Behind the sliding doors of a delivery robot we need a frame round its two compartments. It hides the door drives, and keeps cargo and spilt drinks in. Datum: the floor between the wheels, x sideways, lengths ahead of the wheel axis.

The nearer door's inner edges pass 187 ahead. The compartments' mouths are 310 x 254 with 20 mm corners, floors at z 290 and 664, rims 179 ahead, curving back with a radius of 35 from x ±135 outward; foam tape, 3 mm thick, must be squeezed there. The aluminium structure has M4 nuts 168 ahead, at x ±50, z 273, 647 and 954, the last pair on a flange that stands up from the roof plate, whose underside is at z 940. Side panels cover everything from x 196 outward, 129 ahead. Door carriers, 2 mm thick, run from front to back at x ±179 to 181 (z 416 to 896) and ±192 to 194 (z 318 to 798).

Cargo slides against it with about 35 N. It warms by up to 20 K. 2,000 a year.

It is one ABS moulding with a 3 mm wall. The front lies 184 ahead, 3 mm behind the nearer door's edges. Its back is 2 mm from the compartments' rims, which squeezes the tape by a third.

The two openings are 309 x 239 mm. Each begins 14 mm above its compartment's floor, and that kerb holds back cargo and drinks. The opening's front edges are rounded by 1 mm, since hands pass there. Its back edges are rounded by 0.5 mm all round: a hand on its way out meets them, above all on the kerb, and would find them sharp if only the front were rounded.

At the sides the frame steps back to jambs 129 ahead. They have upright slots for the carriers, with 2 mm of room at the sides and ends. The outer slots run out to the edge, where the side panels cover them.

Six wells sink the screw heads. Warmed by 20 K, ABS grows about 0.9 mm more than aluminium over the 681 mm between the outer screws. So only the top pair has round holes; the others have upright slots, 4.5 x 6.5.

The model, in build123d:

```python
"""Door frame."""

import math
from functools import cache
from build123d import *

HALF_W, HALF_D, CORNER = 205, 220, 75  # the plan
WALL = 3
DRAFT = 1.2  # walls and bosses
COVE = WALL / 2  # the radius inside, where two walls meet
JAMB_Y = -129
DOOR_STEP = 18
WELL_D, WELL_SLOT = 10, 6.5  # for the heads of sunk screws; a slot takes up the scatter of a long shell's shrinkage
SHEET = 2
ROOF_Z = 940
SHELF_ZS = (287, 661)
FRAME_X = 162
SHELF_FRONT = -168
FLANGE = 22
FLANGE_HOLE = 14
LINER_W = 310
LINER_H = 254
LINER_CORNER = 20
FASCIA, FASCIA_Z0, FASCIA_SCREW_X = (175, 184, 40), 264, 50  # half width, half depth and corner of the door frame
KERB = 14
FASCIA_SCREW_ZS = (*(z - FLANGE_HOLE for z in SHELF_ZS), ROOF_Z + FLANGE_HOLE)
TRAVEL, BAY_Z = 280, 607  # the motors lie in the bay between the compartments
WEB = 4
SLIDER_L = 30
SLIDER_END = 20
CARRIER_OFF = 13
CARRIER_H = 200
DOOR_BOSS_H = 8
GRIP_H = 18
BELT_Y = 32
BELT_SPAN = 330
SLACKEN = 5
TIGHTEN = 3
LOCK_PIN = 5
LOCK_GAP = 1


class Track:
    """One door's way on the posts: its web's outer face, its rail's middle, the way it opens and how far it lies behind the skin."""

    def __init__(self, name, x, y, way, inset):
        self.name, self.x, self.y, self.way, self.inset = name, x, y, way, inset
        self.belt_y = y + BELT_Y
        self.shaft_z = BAY_Z - way * 20
        self.idler_z = self.shaft_z + way * BELT_SPAN
        self.slot_z = self.idler_z + way * (TIGHTEN - SLACKEN) / 2
        self.lead = BAY_Z + way * GRIP_H / 2  # the carrier's leading and trailing edges, door shut
        self.tail = self.lead - way * CARRIER_H
        self.z0, self.z1 = sorted((self.lead, self.tail))
        self.slider_zs = (self.z0 + SLIDER_END, self.z1 - SLIDER_END)
        self.boss_zs = (self.slider_zs[0], (self.z0 + self.z1) / 2, self.slider_zs[1])
        self.stop_zs = (self.tail, self.lead + way * TRAVEL)
        self.lock_z = self.lead + way * (SLIDER_L / 2 - SLIDER_END + LOCK_GAP + LOCK_PIN / 2)  # just ahead of the leading slider
        self.sensors = ((self.tail + way * 2, way), (self.stop_zs[1] - way * 2, -way))  # sensing spot, and the way to the bay
        self.front = -HALF_D + inset + WALL + DOOR_BOSS_H


LOWER = Track("lower", FRAME_X + WEB, -101, 1, DOOR_STEP)
UPPER = Track("upper", LOWER.x + CARRIER_OFF, -31, -1, 0)
SIDES = (-1, 1)
UP = (0, 0, 1)
FRONT = (0, -1, 0)
REAR = (0, 1, 0)
RIGHT = (1, 0, 0)
ON, UNDER = (Align.CENTER, Align.CENTER, Align.MIN), (Align.CENTER, Align.CENTER, Align.MAX)
CUT = Mode.SUBTRACT


def tan(degrees):
    return math.tan(math.radians(degrees))


def aim(point, way, x_way=None):
    """A place whose z points along way."""
    return Plane(point, x_dir=x_way or (REAR if way[0] else RIGHT), z_dir=way).location


def outline(points, radius=0):
    with BuildSketch() as sketch:
        with BuildLine():
            Polyline(*points, close=True)
        make_face()
        if radius:
            fillet(sketch.vertices(), radius)
    return sketch.sketch


def panel(x0, x1, y0, y1, radius=0):
    return outline([(x0, y0), (x1, y0), (x1, y1), (x0, y1)], radius)


def plan(half_w, half_d, corner, back, lean=0):
    """The front of a rounded square, cut off at y = back. Its sides spread by lean."""
    side = lambda y: half_w - corner + corner / math.cos(math.radians(lean)) + (y + half_d - corner) * tan(lean)
    with BuildSketch() as sketch:
        Polygon((-side(-half_d), -half_d), (side(-half_d), -half_d), (side(back), back), (-side(back), back), align=None)
        fillet(sketch.vertices().group_by(Axis.Y)[0], corner)
    return sketch.sketch


def skin(inset, back, lean=DRAFT, sizes=(HALF_W, HALF_D, CORNER)):
    return plan(*(size - inset for size in sizes), back, lean)


def along_z(sketch, z0, z1, mode=Mode.ADD):
    extrude(Plane.XY.offset(z0) * sketch, z1 - z0, dir=UP, mode=mode)


def along_y(sketch, y0, y1, mode=Mode.ADD):
    """The sketch is drawn in x and z."""
    extrude(Plane.XZ.offset(-y0) * sketch, y1 - y0, dir=REAR, mode=mode)


def holes(places, d, depth, mode=CUT):
    """Each place lies on the face and looks out of it."""
    with Locations(*places):
        Cylinder(d / 2, depth, align=UNDER, mode=mode)


def wells(places, depth):
    """Cored wells for M4 screws. Each place lies under a well's floor and looks to the face, which is so deep away."""
    with Locations(*places):
        Cone(WELL_D / 2 + 2, WELL_D / 2 + 2 + depth * tan(DRAFT), depth - 1, align=ON)
    with Locations(*(at * Pos(0, 0, WALL) for at in places)):
        Cone(WELL_D / 2, WELL_D / 2 + depth * tan(DRAFT), depth, align=ON, mode=CUT)
    holes([at * Pos(0, 0, WALL) for at in places], 4.5, WALL)


def coves(body, points, radius=COVE):
    """Rounds the edge that lies nearest to each point."""
    fillet([body.edges().sort_by_distance(point)[0] for point in points], radius)


FRAME_WELLS = [aim((side * FASCIA_SCREW_X, SHELF_FRONT, z), FRONT) for z in FASCIA_SCREW_ZS for side in SIDES]


@cache
def make_door_frame():
    """It frames the two openings behind the doors. Its jambs have the slots in which the door carriers run."""
    top, edge = ROOF_Z - 0.5, HALF_W - WALL - 1
    with BuildPart() as frame:
        along_z(skin(0, JAMB_Y + WALL, sizes=FASCIA), FASCIA_Z0, top)
        along_z(panel(-edge, edge, JAMB_Y, JAMB_Y + WALL), FASCIA_Z0, top)
        along_z(skin(WALL, 0, sizes=FASCIA), FASCIA_Z0, top, CUT)
        coves(frame, [(side * FASCIA[0], JAMB_Y, BAY_Z) for side in SIDES])
        coves(frame, [(side * (FASCIA[0] - WALL), JAMB_Y + WALL, BAY_Z) for side in SIDES], WALL)
        along_y(panel(-120, 120, top - 10, ROOF_Z + FLANGE, 4), -FASCIA[1], WALL - FASCIA[1])
        for z in SHELF_ZS:
            opening = panel(0.5 - LINER_W / 2, LINER_W / 2 - 0.5, z + WALL + KERB, z + WALL + LINER_H - 1, LINER_CORNER - 0.5)
            along_y(opening, -HALF_D, -150, CUT)
            fillet(frame.edges().sort_by_distance((0, -FASCIA[1], z + WALL + KERB))[0], 1)  # all round the opening, where hands pass
            fillet(frame.edges().sort_by_distance((0, WALL - FASCIA[1], z + WALL + KERB))[0], 0.5)  # and all round its back, which hands meet on their way out
        for side in SIDES:
            x = LOWER.x + CARRIER_OFF
            along_y(panel(side * (x - 2), side * (x + SHEET + 2), LOWER.z0 - 2, LOWER.z1 + TRAVEL + 2, 1), JAMB_Y, JAMB_Y + WALL, CUT)
            x = UPPER.x + CARRIER_OFF
            along_y(panel(side * (x - 2), side * HALF_W, UPPER.z0 - TRAVEL - 2, UPPER.z1 + 2, 1), JAMB_Y, JAMB_Y + WALL, CUT)
        wells(FRAME_WELLS, SHELF_FRONT + FASCIA[1])
        with BuildSketch(Plane.XZ.offset(-SHELF_FRONT)):  # the top screws set its height under the roof; the others sit in upright slots
            with Locations(*((side * FASCIA_SCREW_X, z) for side in SIDES for z in FASCIA_SCREW_ZS[:-1])):
                SlotOverall(WELL_SLOT, 4.5, rotation=90)
        extrude(amount=WALL, mode=CUT)
    return frame.part


result = make_door_frame()
```
